On each side of a load-carrying vehicle a steel rocker, 20 mm thick, swings up and down at its nose, and this part ends the upward swing. It holds a rubber pad, 24 mm across, 36 mm along and 8 mm thick, with the pad's underside 60 mm above the base plate. Measured from the middle between two M8 threads in the base, 122 mm apart, the nose lies 4 to 24 mm outboard and the pad is centred 14 mm outboard. A skirt stands 75 mm outboard, and a spring's arm 19 mm to the rear, which the part must pass on its way down to the base. The nose can push up with 2.6 kN. One design should serve both sides; 400 are needed a year, for dry indoor use.

The nose has to pass through, so the part is a yoke: a hat section over it, with a foot on each side. It is laser-cut from 8 mm S235, bent and zinc plated.

- **Height:** 68 mm inside, which is the pad's 60 mm plus its own 8 mm.
- **Width:** 72 mm inside. With 10 mm bend radii the roof is flat to 26 mm from the middle, exactly where the pad ends. The hat is symmetrical, so turned round it fits the other side.
- **Length:** 36 mm, as long as the pad, and 1 mm short of the spring's arm.
- **Feet:** they end at 73 mm, inside the skirt. Their flat starts at 54 mm, so the M8 heads at 61 mm clear the bends.

As a beam on its two legs, 80 mm apart, the roof sees 2,600 × 26 × 54 / 80 = 45.6 N m. On a section of 36 × 8 mm that is 119 MPa, half of yield.

The model, in OpenSCAD:

```openscad
// Rocker stop. A yoke over the rocker's nose, which holds the upper buffer.

$fn = 96;

SEAT_T = 8;
SEAT_R = 10;
BUFFER = [24, 36];
YOKE_SPAN = 72;
YOKE_H = 68;
YOKE_FOOT = 73;
YOKE_SCREW = 61;
CLEAR_8 = 9;  // clearance hole for M8
eps = 0.01;

// Holes down from each place into the piece in hand.
module holes(places, d, depth) {
    for (p = places)
        translate([p[0], p[1], p[2] - depth - eps])
            cylinder(d = d, h = depth + 2 * eps);
}

// The space under a hat: the ground and the block that the hat goes over,
// with radius r at the top and r + t where the block meets the ground.
module under_hat(span, height, foot, t, r) {
    margin = 2 * (r + t);
    offset(r = -(r + t)) offset(delta = r + t)
        offset(r = r) offset(delta = -r)
            union() {
                translate([-span / 2, -margin])
                    square([span, height + margin]);
                translate([-foot - margin, -margin])
                    square([2 * (foot + margin), margin]);
            }
}

// A hat section standing on y = 0: inside span and height, feet out to +-foot.
module hat(span, height, foot, t, r) {
    intersection() {
        difference() {
            offset(delta = t) under_hat(span, height, foot, t, r);
            under_hat(span, height, foot, t, r);
        }
        translate([-foot, -1])
            square([2 * foot, height + t + 2]);
    }
}

module yoke() {
    difference() {
        rotate([90, 0, 0])
            linear_extrude(height = BUFFER[1], center = true)
                hat(YOKE_SPAN, YOKE_H, YOKE_FOOT, SEAT_T, SEAT_R);
        holes([for (side = [1, -1]) [side * YOKE_SCREW, 0, SEAT_T]], CLEAR_8, SEAT_T);
    }
}

yoke();
```
